This part closes the top of a small quadcopter and keeps its four motors down. Datum: the floor under the middle of the motor square; z up, nose toward −y.

- Lower half: meets it at z = 26; hull 30 mm wide, with four arms on the diagonals.
- Motors: 7 mm cans at x, y = ±38.5, tops at z = 35. Propeller hubs, 4.2 mm across, start at z = 35.7.
- Screws, 1.4 mm, from below: 27.5 and 10.5 mm inward of each motor axis, 1.8 and 1.7 mm toward the tail; tips at z = 30.0 and 29.1.
- Sockets in the lower half, 3.3 mm: round each inner-pod screw (10.5 mm), floor at z = 25.1; and 9.3 mm outboard of each motor, floor at z = 23.7.
- Inside: circuit board to z = 27.2, with two screw heads to z = 28.4 at x = ±11.9, y = 0; aerial to z = 33.5; leads through each arm. Two LEDs on the board shine out through the canopy, at about x = ±8, y = −16.
- Standing up from the lower half in each arm: two tabs, 20 mm inward of the motor axis and 0.15 mm inside the skirts, to z = 27.3; forks for the leads, 15 and 30 mm inward, to z = 27.6.
- Load: a hand, 50 N down on the middle.
- The mould has no side slides. No gate mark outside. 200,000 a year.

The shell must be light, take screws and leave a straight-opening mould, so it is injection-moulded ABS with walls of about 1 mm. One sprue under the canopy fills it outward, 68 mm to the farthest tip. Its stump is drilled down inside, where nobody sees it.

The canopy is domed, and leads the 50 N down its sides to the seam. The arms are roof-shaped channels, open below for the leads.

A collar rises round each motor to z = 36. Its lip starts at z = 35.1, 0.1 mm above the can, and leaves a hole of about 4.7 mm for the hub. Four windows in the collar are open upward, so the cavity forms them without slides. The bore widens at its foot to guide the can in.

Pegs 3.0 mm across enter the 3.3 mm sockets and locate the shell before any screw is driven. The screw bosses join the arms' tail walls, and their pilots are about 1.1 mm.

CAD program (CadQuery, mm):

```python
"""Upper shell."""

import math
import cadquery as cq

MOTOR_SQUARE = 77
HALF = MOTOR_SQUARE / 2
SEAM = 26  # height of the joint between the shells
WALL = 1.0
DRAFT = 1.0
LEAD_IN = 0.3  # on the pegs round the pod screws
CANOPY = [(-26.5, 2.2, 2.1, 26.4, 1.5, 26.6, 26.7), (-25.7, 4.9, 4.7, 26.5, 3.6, 27.0, 27.3), (-24.5, 7.1, 6.8, 26.7, 4.8, 27.7, 28.1),
          (-22.5, 9.2, 8.6, 27.3, 5.5, 28.9, 29.5), (-19, 11.1, 10.0, 28.9, 6.6, 30.8, 31.5), (-16, 11.9, 10.6, 30.1, 7.7, 32.1, 32.8),
          (-12, 12.5, 11.1, 31.6, 8.7, 33.2, 33.9), (-6, 12.9, 11.2, 32.7, 9.0, 34.1, 34.6), (0, 13.0, 11.0, 33.3, 8.8, 34.7, 35.0),
          (8, 12.8, 10.5, 33.7, 8.2, 35.1, 35.4), (15, 11.7, 9.4, 33.7, 7.2, 35.2, 35.5), (20.5, 10.2, 8.0, 33.6, 6.0, 35.1, 35.4),
          (24, 8.5, 6.8, 32.2, 5.0, 33.5, 33.8), (28, 5.9, 4.9, 30.0, 3.5, 31.0, 31.3), (30.5, 4.0, 3.4, 28.4, 2.4, 29.2, 29.5),
          (32, 1.8, 1.6, 27.2, 1.1, 27.7, 27.9)]
CANOPY_ROOM = [(-24.3, 5.6, 5.2, 26.3, 4.2, 26.7, 27.0), (-23.5, 6.7, 6.5, 26.4, 4.7, 27.2, 27.6), (-22, 8.2, 7.9, 26.7, 5.1, 28.1, 28.6),
               (-19, 9.9, 9.1, 28.1, 6.0, 29.7, 30.4), (-16, 10.8, 9.7, 29.4, 7.1, 31.1, 31.7), (-12, 11.4, 10.2, 31.0, 8.2, 32.2, 32.9),
               (-6, 11.8, 10.3, 32.1, 8.6, 33.1, 33.6), (0, 11.9, 10.1, 32.7, 8.4, 33.7, 34.0), (8, 11.7, 9.6, 33.1, 7.8, 34.1, 34.4),
               (15, 10.6, 8.5, 33.1, 6.8, 34.2, 34.5), (20, 9.3, 7.2, 33.0, 5.7, 34.2, 34.4), (24, 7.3, 5.8, 31.4, 4.5, 32.4, 32.6),
               (28, 4.6, 3.9, 29.2, 2.9, 29.8, 30.1), (30.5, 2.4, 2.0, 27.5, 1.5, 27.9, 28.1)]
CREASES = [(-27, 0.3), (-17, 0.3), (-8, 1), (12, 1), (22, 0.6), (33, 0.6)]  # y, how round the creases along shoulder and crown are
VENTS = [(3.6, -5.5), (4.4, -8.6), (5.7, -11.6), (3.1, -11.6)]
VENT_WIDTH, VENT_LENGTH, VENT_POINT = 1.6, 2.7, 0.5
EYE = [(9.7, -13.0), (7.6, -15.7), (6.4, -19.0), (9.2, -16.4)]
BROW = [(2.9, -20.2, 31.3, -16.6, 31.5, -15.4, 33.8), (7.7, -14.0, 33.7, -13.0, 33.2, -12.6, 34.2)]
LEDGE = [(-8, 15.2, 27.3, 12.6, 32.0), (8, 14.9, 27.3, 13.6, 28.9), (14, 14.4, 27.3, 10.8, 30.5)]
BLENDS = [[(27.8, (10.3, -19.0), (11.1, -17.1), (12.6, -18.3)), (29.2, (10.6, -16.6), (11.3, -14.6), (12.9, -16.0)),
           (30.6, (11.0, -13.3), (11.4, -11.6), (12.8, -12.9)), (31.8, (11.0, -9.0), (11.2, -8.3), (11.8, -8.8))],
          [(27.3, (16.3, -7.6), (15.2, -6.1), (15.0, -4.0)), (27.9, (15.8, -7.0), (14.8, -5.5), (14.7, -3.7)), (30.8, (13.5, -7.1), (13.0, -6.5), (12.9, -5.5))],
          [(27.3, (14.8, 7.8), (14.8, 9.8), (16.1, 11.3)), (27.9, (14.3, 7.4), (14.3, 9.3), (15.5, 10.7)), (28.8, (13.0, 10.1), (12.9, 10.8), (13.5, 11.3))],
          [(27.8, (11.5, 19.7), (10.1, 19.0), (9.6, 20.2)), (29.6, (11.3, 18.2), (10.0, 17.6), (9.6, 18.7)), (31.1, (10.4, 16.3), (9.8, 16.1), (9.6, 16.6))]]
FRONT_ROOT = (-43.5, -4.7, 7.0, 27.9, 3.9, 0.35, 32.7, 25.6, 1.2, 4.4, 24.2)
REAR_ROOT = (-42.5, -3.6, 7.4, 27.9, 5.0, 0.35, 31.7, 25.6, 1.9, 4.2, 24.2)
POD = [(-14.5, -3.3, 3.3, 27.9, 0, 0.35, 31.3, 25.6, 0, 2.1, 24.4), (-5.5, -6.2, 6.2, 27.4, 0, 3.9, 30.8, 25.6, 0, 2.8, 18.6),
       (0, -8.0, 8.0, 27.0, 0, 6.0, 30.4, 25.6, 0, 4.3, 18.6), (7, -5.5, 5.5, 26.6, 0, 4.1, 29.0, 25.0, 0, 2.6, 20.0),
       (12.7, -1.2, 1.2, 26.4, 0, 0.7, 27.4, 24.7, 0, 0.6, 23.9), (13.4, -0.4, 0.4, 26.3, 0, 0.2, 26.7, 24.7, 0, 0.2, 24.4)]
POD_ROOM_END = 6.6  # beyond this the tips are solid
DISH = [(-14.2, 0.1, 31.6, 31.5), (-5.5, 3.4, 30.8, 28.3), (0, 5.4, 30.4, 27.9), (7, 3.6, 29.0, 27.7), (12.2, 0.3, 27.8, 27.6)]
COLLAR_D, COLLAR_TOP, COLLAR_FOOT, COLLAR_HOLE, COLLAR_DRAFT = 10.4, 36, 26.8, 4.7, 2.2
COLLAR_WINDOW, COLLAR_WINDOW_Z, COLLAR_WINDOW_R = 2.8, 32.2, 3.38
TIP_U, TIP_BUMP_D, TIP_BUMP_Z = 9.3, 2.6, 28.4  # the round bump on each pod's tip
MOTOR_D, MOTOR_LENGTH, MOTOR_Z = 7, 20, 15
MOTOR_TOP = MOTOR_Z + MOTOR_LENGTH
MOTOR_PLAY, MOTOR_END_PLAY = 0.2, 0.1  # in the collar, on the diameter, and under its lip
SHELL_SCREW = 5
PILOT = 1.1
BOSS_D = 3.0
ARM_SCREW, POD_SCREW = (-27.5, 1.8, SEAM - WALL), (-10.5, 1.7, 24.1)  # u, w, z under the head
TIP_PEG_Z = 23.7
ARM_RIBS, ARM_RIB_Z, RIB = (-17.5, -22.5), 28, 0.9
SPRUE_D, SPRUE_DRAFT, DRILL_POINT = 2.4, 1.0, 118
CANOPY_SPRUE_Y = 0


def between(a, b, t):
    return tuple(p + (q - p) * t for p, q in zip(a, b))


def row_at(rows, place):
    """The row at that place, on straight lines between the given rows."""
    k = min(max(sum(r[0] <= place for r in rows), 1), len(rows) - 1)
    return between(rows[k - 1], rows[k], (place - rows[k - 1][0]) / (rows[k][0] - rows[k - 1][0]))


def eased(rows, count):
    """Rows at even steps, on curves that pass through the given ones and never overshoot them."""
    steps = [math.dist(a[:2], b[:2]) for a, b in zip(rows, rows[1:])]
    rates = [[(v - u) / h for u, v in zip(a, b)] for a, b, h in zip(rows, rows[1:], steps)]
    slopes = [rates[0], *([2 * p * q / (p + q) if p * q > 0 else 0 for p, q in zip(a, b)] for a, b in zip(rates, rates[1:])), rates[-1]]
    out = []
    for i in range(count):
        s, k = i * sum(steps) / (count - 1), 0
        while k < len(steps) - 1 and s > steps[k]:
            s, k = s - steps[k], k + 1
        t, h = s / steps[k], steps[k]
        out.append(tuple((1 + 2 * t) * (1 - t) ** 2 * a + t * (1 - t) ** 2 * h * p + t * t * (3 - 2 * t) * b + t * t * (t - 1) * h * q
                         for a, b, p, q in zip(rows[k], rows[k + 1], slopes[k], slopes[k + 1])))
    return out


def inset(points, by):
    """An anticlockwise polygon with each side moved in by that much."""
    out = []
    for a, b, c in zip(points[-1:] + points[:-1], points, points[1:] + points[:1]):
        m, n = (cq.Vector(p[1] - q[1], q[0] - p[0]).normalized() for p, q in ((a, b), (b, c)))
        corner = cq.Vector(*b) + (m + n) * (by / (1 + m.dot(n)))
        out.append((corner.x, corner.y))
    return out


def both_sides(half):
    """A whole outline from its +x half."""
    return [*half, *((-x, y) for x, y in reversed(half))]


def fair_curve(points):
    """A smooth curve inside the polygon of its points."""
    poles = [cq.Vector(*p) for p in points]
    spans = len(poles) - 3
    places = [k / spans for k in range(spans + 1)]
    knots = [0] * 3 + places + [1] * 3
    through = []
    for k, place in enumerate(places):
        first = min(k, spans - 1)
        near = poles[first:first + 4]
        for level in (1, 2, 3):
            for i in range(3, level - 1, -1):
                low, high = knots[first + i], knots[first + i + 4 - level]
                t = (place - low) / (high - low)
                near[i] = near[i - 1] * (1 - t) + near[i] * t
        through.append(near[3])
    tangents = [(poles[1] - poles[0]) * (3 * spans), (poles[-1] - poles[-2]) * (3 * spans)]
    return cq.Edge.makeSpline(through, tangents=tangents, parameters=places, scale=False)


def waterline(points, z, corner=0):
    wire = cq.Wire.makePolygon([cq.Vector(x, y, z) for x, y in points], close=True)
    return wire.fillet2D(corner, wire.Vertices()) if corner else wire


def polygon(points):
    return cq.Wire.makePolygon([cq.Vector(*p) for p in points], close=True)


def faceted(sections):
    """A solid with straight facets from one polygon to the next."""
    return cq.Solid.makeLoft([polygon(s) for s in sections], True)


def creased(sections, blend=1.2):
    """A solid through polygons along x: its creases run lengthwise, and are rounded over blend at each polygon."""
    rails = []
    for line in zip(*sections):
        points = [line[0]]
        for a, b in zip(line, line[1:]):
            t = min(blend / (b[0] - a[0]), 0.33)
            points += [between(a, b, t), between(a, b, 1 - t), b]
        rails.append(fair_curve(points))
    sides = [cq.Face.makeRuledSurface(a, b) for a, b in zip(rails, rails[1:] + rails[:1])]
    ends = [cq.Face.makeFromWires(polygon(s)) for s in (sections[0], sections[-1])]
    return cq.Solid.makeSolid(cq.Shell.makeShell(sides + ends)).fix()


def pin(d, z0, z1, at=(0, 0), draft=DRAFT):
    """A drafted round post or core pin, d across at z0 and narrowing toward z1."""
    length = abs(z1 - z0)
    return cq.Solid.makeCone(d / 2, d / 2 - length * math.tan(math.radians(draft)), length, cq.Vector(*at, z0), cq.Vector(0, 0, z1 - z0))


def prism(points, z0, z1, draft=DRAFT, corner=0):
    """A drafted rib or blade of steel, with that anticlockwise outline at z0 and narrowing toward z1."""
    narrow = inset(points, abs(z1 - z0) * math.tan(math.radians(draft)))
    return cq.Solid.makeLoft([waterline(points, z0, corner), waterline(narrow, z1, corner)], True)


def peg(d, z0, z1, at=(0, 0), draft=DRAFT, lead_in=LEAD_IN):
    """A drafted post with a chamfer at its end, z1."""
    end = ">Z" if z1 > z0 else "<Z"
    return cq.Workplane(obj=pin(d, z0, z1, at, draft)).edges(end).chamfer(lead_in).solids().val()


def rect(x0, x1, y0, y1):
    return [(x0, y0), (x1, y0), (x1, y1), (x0, y1)]


def turned(shape, angle):
    return shape.rotate(cq.Vector(0, 0, 0), cq.Vector(0, 0, 1), angle)


def pod_frame(sy):
    return cq.Location(cq.Vector(HALF, sy * HALF, 0), cq.Vector(0, 0, 1), sy * 45)


def with_mirror(*solids):
    return cq.Workplane().newObject([*solids, *(s.mirror("YZ") for s in solids)])


def on_arms(shape_for):
    """Copies on all four arms, of the solids that shape_for gives for the front or the rear root."""
    return with_mirror(*(s.moved(pod_frame(sy)) for sy, root in ((-1, FRONT_ROOT), (1, REAR_ROOT)) for s in shape_for(root)))


BELOW = cq.Workplane(origin=(0, 0, -10)).box(140, 140, SEAM + 10, centered=(True, True, False))
LEAN = math.tan(math.radians(DRAFT))


def canopy(rows):
    """Loft of the canopy, or of the room in it; it reaches a little below the seam."""
    sections = []
    for y, rim, xs, zs, xc, zc, top in eased(rows, 30):
        foot, shoulder, edge, crown = (rim, SEAM), (xs, zs), (xc, zc), (xc / 2, top)
        soft = row_at(CREASES, y)[1] if rows is CANOPY else 1
        half = [(rim, SEAM - 1), foot, between(foot, shoulder, 1 - 0.2 * soft), shoulder, between(shoulder, edge, 0.3 * soft),
                between(shoulder, edge, 1 - 0.25 * soft), edge, between(edge, crown, 0.2 * soft), crown]
        points = [(x, y, z) for x, z in both_sides(half)]
        sections.append(cq.Wire.assembleEdges([fair_curve(points), cq.Edge.makeLine(cq.Vector(*points[-1]), cq.Vector(*points[0]))]))
    return cq.Solid.makeLoft(sections)


def roof(edges, skirt_z, ridge, ridge_half, ridge_z, way, wall):
    """Outline (w, z) of half an arm, up (way 1) or down (-1) from the seam: skirt, slope, ridge. With wall: the room inside."""
    sides = []
    for side, edge in zip((-1, 1), edges):
        skirt, high = way * (skirt_z - SEAM), way * (ridge_z - SEAM)
        out, top = side * (edge - ridge) - skirt * LEAN, ridge_half
        slope = math.atan2(high - skirt, out - top)
        rim = side * (edge - ridge) + 2 * LEAN - wall
        sides.append((side, rim, out - wall, skirt - wall * math.tan(math.pi / 4 - slope / 2), math.tan(slope)))
    high = min(high - wall, *(z + (out - 0.4 * bool(wall)) * rise for _, _, out, z, rise in sides))
    left, right = ([(ridge + side * w, SEAM + way * h) for w, h in ((rim, -2), (out, z), (out - (high - z) / rise, high))] for side, rim, out, z, rise in sides)
    return left + right[::-1]


def arm(root, way, wall=0):
    """An arm with its pod: the upper (way 1) or lower (-1) half, or the room in it."""
    rows = [root, *POD] if not wall else [root, *(r for r in POD if r[0] < POD_ROOM_END), row_at(POD, POD_ROOM_END)]
    return creased([[(r[0], w, z) for w, z in roof(r[1:3], *(r[3:7] if way > 0 else r[7:]), way, wall * (1 + 0.07 * (r is not root)))] for r in rows])


def dish(drop=0):
    """The valley in a pod's top; with drop, the wall's underside."""
    rise = 0.25  # it is carried on past the ridges
    return creased([[(u, 0, low - drop), *((u, s * w * (1 + rise), z) for s, z in ((1, top + (top - low) * rise - drop), (1, 33), (-1, 33), (-1, top + (top - low) * rise - drop)))]
                    for u, w, top, low in DISH])


def ledge(wall=0):
    sections = []
    for y, rim, skirt, x, z in LEDGE:
        outline = [(8, SEAM - 3), (rim + 3 * LEAN, SEAM - 3), (rim - (skirt - SEAM) * LEAN, skirt), (x, z), (8, z + 0.4)]
        sections.append([(p, y, q) for p, q in inset(outline, wall)])
    return faceted(sections)


def root_blend(rows):
    """A hollow curve across the corner at each level; below the first level it runs down past the seam, with draft."""
    sections = []
    for z, *points in rows:
        a, corner, b = (cq.Vector(*p, z) for p in points)
        out = ((a + b) * 0.5 - corner).normalized()
        back = corner - out * 0.6
        section = cq.Wire.assembleEdges([cq.Edge.makeBezier([a, corner, b]), cq.Edge.makeLine(b, back), cq.Edge.makeLine(back, a)])
        if not sections:
            drop = z - SEAM + 0.5
            sections.append(section.translate(out * (1.5 * drop * LEAN) - cq.Vector(0, 0, drop)))
        sections.append(section)
    return cq.Solid.makeLoft(sections, True)


def brow(drop=0):
    rows = [(s * r[0], *r[1:]) for s, r in ((-1, BROW[1]), (-1, BROW[0]), (1, BROW[0]), (1, BROW[1]))]
    return faceted([[(x, y0, z0 - drop), (x, y1 + 0.6 * drop, z1 - drop), (x, y2 + 1.1 * drop, z2), (x, y0, z2 + 1)] for x, y0, z0, y1, z1, y2, z2 in rows])


def collar():
    post = cq.Workplane(obj=pin(COLLAR_D, COLLAR_FOOT, COLLAR_TOP, draft=COLLAR_DRAFT)).edges(">Z").fillet(0.5)
    return turned(post.solids().val(), 20)


def collar_windows():
    """Four U-shaped windows that show the motor's can, open upward."""
    r = COLLAR_WINDOW / 2
    window = (
        cq.Workplane("YZ")
        .moveTo(-r, COLLAR_WINDOW_Z + r)
        .threePointArc((0, COLLAR_WINDOW_Z), (r, COLLAR_WINDOW_Z + r))
        .lineTo(r + 0.1, COLLAR_TOP + 1)
        .lineTo(-r - 0.1, COLLAR_TOP + 1)
        .close()
        .extrude(COLLAR_D / 2 + 0.1)
        .cut(turned(pin(2 * COLLAR_WINDOW_R, COLLAR_WINDOW_Z - 1, COLLAR_TOP + 2, draft=0.5), 90))
        .solids().val()
    )
    return cq.Workplane().newObject([turned(window, a) for a in (0, 90, 180, 270)])


def upper_arm(root):
    bump = turned(cq.Solid.makeSphere(TIP_BUMP_D / 2, angleDegrees1=0, angleDegrees2=90), 45)
    return (
        cq.Workplane(obj=arm(root, 1))
        .cut(dish())
        .union(collar())
        .union(bump.translate(cq.Vector(TIP_U, 0, TIP_BUMP_Z - TIP_BUMP_D / 2)))
        .cut(collar_windows())
        .cut(pin(COLLAR_HOLE + 0.1, COLLAR_TOP + 1, COLLAR_TOP - 2))
        .solids().vals()
    )


def upper_skin():
    """The upper shell as a solid body, with every opening that is formed from outside."""
    w, l = VENT_WIDTH / 2, VENT_LENGTH / 2
    vent = [(w, VENT_POINT - l), (w, l - VENT_POINT), (0, l), (-w, l - VENT_POINT), (-w, VENT_POINT - l), (0, -l)]
    return (
        cq.Workplane(obj=canopy(CANOPY))
        .union(with_mirror(ledge()))
        .union(on_arms(upper_arm))
        .union(with_mirror(*(root_blend(rows) for rows in BLENDS)))
        .cut(BELOW)
        .cut(brow())
        .cut(with_mirror(*(prism([(x + p, y + q) for p, q in vent], 35.5, 31.5) for x, y in VENTS), prism(EYE, 33.5, 28)))
    )


def arm_boss(screw, z0, z1, width):
    """A screw boss that is joined to the arm's tail wall."""
    u, w, _ = screw
    return prism(rect(u - width / 2, u + width / 2, w - width / 2, w + 7), z0, z1, corner=width / 2 - 0.2)


def pilot(x, y, mouth, tip):
    """The pilot hole of a screw whose tip comes to z = tip: it ends in a cone, 0.5 beyond."""
    way = math.copysign(1, tip - mouth)
    return (
        cq.Workplane("XZ", origin=(x, y, 0))
        .polyline([(0, mouth), (PILOT / 2 + 0.03, mouth), (PILOT / 2 - 0.02, tip - 0.3 * way), (0.2, tip + 0.5 * way), (0, tip + 0.5 * way)])
        .close()
        .revolve(360, (0, 0, 0), (0, 1, 0))
        .solids().val()
    )


def upper_arm_room(root):
    bosses = [arm_boss(screw, 33, SEAM, BOSS_D + 0.4) for screw in (ARM_SCREW, POD_SCREW)]
    ribs = [prism(rect(u - RIB / 2 - 0.05, u + RIB / 2 + 0.05, -7, 7), 33, ARM_RIB_Z, 0.5) for u in ARM_RIBS]
    return (
        cq.Workplane(obj=arm(root, 1, WALL))
        .cut(dish(1.15 * WALL))
        .cut(cq.Workplane().newObject(bosses))
        .cut(cq.Workplane().newObject(ribs))
        .union(turned(pin(MOTOR_D + MOTOR_PLAY + 0.2, SEAM - 1.5, MOTOR_TOP + MOTOR_END_PLAY, draft=0.5), 45))
        .union(turned(pin(MOTOR_D + 1.5, SEAM, COLLAR_WINDOW_Z - 1.2, draft=7.5), 45))  # the can's lead-in
        .solids().vals()
    )


def sprue(y, wall_z, length):
    """The sprue that hangs under a wall, that far."""
    return pin(SPRUE_D, wall_z + 0.3, wall_z - length, (0, y), SPRUE_DRAFT)


def stump(y, wall_z):
    """What the drill leaves of it: its point ends at the wall's face."""
    high = SPRUE_D / math.tan(math.radians(DRILL_POINT / 2))
    return cq.Workplane(obj=sprue(y, wall_z, 0.6 * high)).cut(pin(2 * SPRUE_D, wall_z - high, wall_z - 0.001, (0, y), DRILL_POINT / 2))


CEILING = row_at(CANOPY_ROOM, CANOPY_SPRUE_Y)[-1]


def upper_room():
    """All that is hollow in the upper shell: the room under canopy, ledges and arms, and the collars' bores."""
    return (
        cq.Workplane(obj=canopy(CANOPY_ROOM))
        .cut(brow(1.05 * WALL))
        .union(with_mirror(ledge(WALL)))
        .union(on_arms(upper_arm_room))
    )


def upper_pegs():
    """What reaches into the lower shell, and locates it: a peg under each tip, and the end of each pod screw's boss."""
    return on_arms(lambda root: [peg(BOSS_D, SEAM, TIP_PEG_Z + 0.2, (TIP_U, 0), lead_in=0.5), peg(BOSS_D, SEAM, POD_SCREW[2] + WALL, POD_SCREW[:2])])


def upper_holes():
    """The screws' pilot holes, and a core in each tip's peg."""
    pilots = [pilot(u, w, z, z + SHELL_SCREW) for u, w, z in (ARM_SCREW, POD_SCREW)]
    return on_arms(lambda root: [*pilots, pin(PILOT, TIP_PEG_Z, TIP_BUMP_Z - WALL, (TIP_U, 0), 0.5)])


result = (
    upper_skin()
    .cut(upper_room())
    .union(upper_pegs())
    .union(stump(CANOPY_SPRUE_Y, CEILING))
    .cut(upper_holes())
)
```
